A 7.6 kg battery, 130 wide, 300 long and 105 high, with its edges rounded by 3 mm, slides into the robot's base from the rear. Design what it slides on and what stops it at the front.

Take the battery's centre as datum, y to the rear. Underneath is a flat steel plate with openings 110 mm wide, so the battery needs a closed floor. Two hold-down straps, 30 mm wide, cross it at y = ±110; their M4 screws go down into the plate at x = ±78 and should clamp your part as well. A separate rear stop stands on the plate from y = 150.5.

A hard stop throws the battery forward with about 30 N. The space is dry but not sealed. 300 a year.

The battery comes in from behind, so the tray is a flat floor with one upturned edge at the front and nothing at the rear. It is 1.5 mm DC01 steel, laser-cut with a single bend, then zinc plated.

The floor is as wide as the battery, 130 mm, and covers the openings in the plate. It ends at y = 149, short of the rear stop. The front edge stands 25 mm high and 0.5 mm clear of the battery. If 30 N pushes halfway up, the bend sees about 360 / 49 = 7 MPa.

Four ears, 30 mm long like the straps are wide, reach out to x = ±86 under the strap feet. Their 5 mm holes share the straps' M4 screws, so the tray needs no fixings of its own.

CAD program (build123d, mm):

```python
"""Battery tray. Open to the rear, where the battery slides out. x and y run from the battery's centre; z = 0 is the floor's underside."""

import math
from build123d import *

SHEET_T = 1.5
BATTERY = (130, 300, 105)
STRAP_PITCH = 220
STRAP_W = 30
STRAP_HOLES = 156
CLEAR = {3: 3.4, 4: 4.5, 5: 5.5, 6: 6.6, 8: 9}
UP = (0, 0, 1)
SIDES = (-1, 1)


def on(point, normal=UP):
    """A place with z along the normal and x level."""
    normal = Vector(normal).normalized()
    across = Vector(1, 0, 0) if abs(normal.Z) > 0.999 else Vector(UP).cross(normal)
    return Plane(point, across, normal).location


def grid(pitch, x=0, y=0):
    return [(x + i * pitch[0] / 2, y + j * pitch[1] / 2) for j in SIDES for i in SIDES]


def level(points, z, normal=UP):
    return [on((x, y, z), normal) for x, y in points]


def seen_from(frame, places):
    return [frame.inverse() * place for place in places]


def folded(faces, bends, t, relief=0):
    """Sheet metal from its flat faces, drawn to their sharp corners on one skin. The first face runs anticlockwise seen from that skin.
    bends: (face, flange, inside radius). Faces that meet without a bend get a seam, and relief stops each bend short of it."""
    faces = [[Vector(p) for p in face] for face in faces]
    sides = lambda face: list(zip(face, face[1:] + face[:1]))
    normal = lambda face: sum((a.cross(b) for a, b in sides(face)), Vector()).normalized()

    def shared(i, j):
        for m, (a, b) in enumerate(sides(faces[i])):
            along = (b - a).normalized()
            for n, (c, d) in enumerate(sides(faces[j])):
                low, high = sorted((p - a).dot(along) for p in (c, d))
                if all((p - a).cross(along).length < 1e-3 for p in (c, d)) and min(high, (b - a).length) - max(low, 0) > 1:
                    return m, n, (d - c).dot(along) > 0

    for i, j, _ in bends:
        if shared(i, j)[2]:
            faces[j].reverse()
    normals, setback, radii = [normal(face) for face in faces], [[0] * len(face) for face in faces], {}
    for i in range(len(faces)):
        for j in range(i + 1, len(faces)):
            if edge := shared(i, j):
                a, b = sides(faces[i])[edge[0]]
                outside = normals[i].cross(normals[j]).dot(b - a) > 0
                r = next((r for *pair, r in bends if sorted(pair) == [i, j]), None)
                half = math.tan(math.radians(normals[i].get_angle(normals[j]) / 2))
                setback[i][edge[0]] = setback[j][edge[1]] = t * half + 0.15 if r is None else (r + t * outside) * half
                if r is not None:
                    radii[i, j] = edge, r + t if outside else -r
    flats = []
    for face, n, back in zip(faces, normals, setback):
        ways = [(b - a).normalized() for a, b in sides(face)]
        flats.append([p + (ways[k] * back[k - 1] - ways[k - 1] * back[k]) / ways[k - 1].cross(ways[k]).dot(n) for k, p in enumerate(face)])
    solids = [Solid.extrude(Face(Wire.make_polygon(flat)), n * -t) for flat, n in zip(flats, normals)]
    for (i, j), ((m, n, _), r) in radii.items():
        (a, b), inward = sides(flats[i])[m], normals[i] * -t
        along = (b - a).normalized()
        low, high = sorted((p - a).dot(along) for p in sides(flats[j])[n])
        a, b = a + along * (max(low, 0) + relief), a + along * (min(high, (b - a).length) - relief)
        root = Face(Wire.make_polygon([a, b, b + inward, a + inward]))
        solids.append(Solid.revolve(root, normals[i].get_angle(normals[j]), Axis(a - normals[i] * r, normals[i].cross(normals[j]))))
    return solids[0].fuse(*solids[1:]).clean()


def flange(p, q, z, reach, width=None):
    """The face of a flange in the middle of the edge p to q at height z."""
    p, q = Vector(*p, z), Vector(*q, z)
    half = (q - p).normalized() * width / 2 if width else (q - p) / 2
    a, b = (p + q) / 2 - half, (p + q) / 2 + half
    return [a, b, b + Vector(reach), a + Vector(reach)]


def drill(places, d, frame=Pos(), depth=6):
    """Holes at the places, which are given in the product, in the piece that stands at frame."""
    with Locations(*seen_from(frame, places)):
        Hole(d / 2, depth)


KEEPER_H = 25

x, y, ear = BATTERY[0] / 2, BATTERY[1] / 2 + 0.5 + SHEET_T, STRAP_HOLES / 2 + 8
near, far = (STRAP_PITCH - STRAP_W) / 2, (STRAP_PITCH + STRAP_W) / 2
half = [(x, -y), (x, -far), (ear, -far), (ear, -near), (x, -near), (x, near), (ear, near), (ear, far), (x, far), (x, y - 3)]
floor = [(px, py, 0) for px, py in half + [(-px, py) for px, py in half[::-1]]][::-1]
with BuildPart() as tray:
    add(folded([floor, flange((-x, -y), (x, -y), 0, (0, 0, KEEPER_H))], [(0, 1, SHEET_T)], SHEET_T))
    drill(level(grid((STRAP_HOLES, STRAP_PITCH)), 0), CLEAR[4] + 0.5)

result = tray.part
```
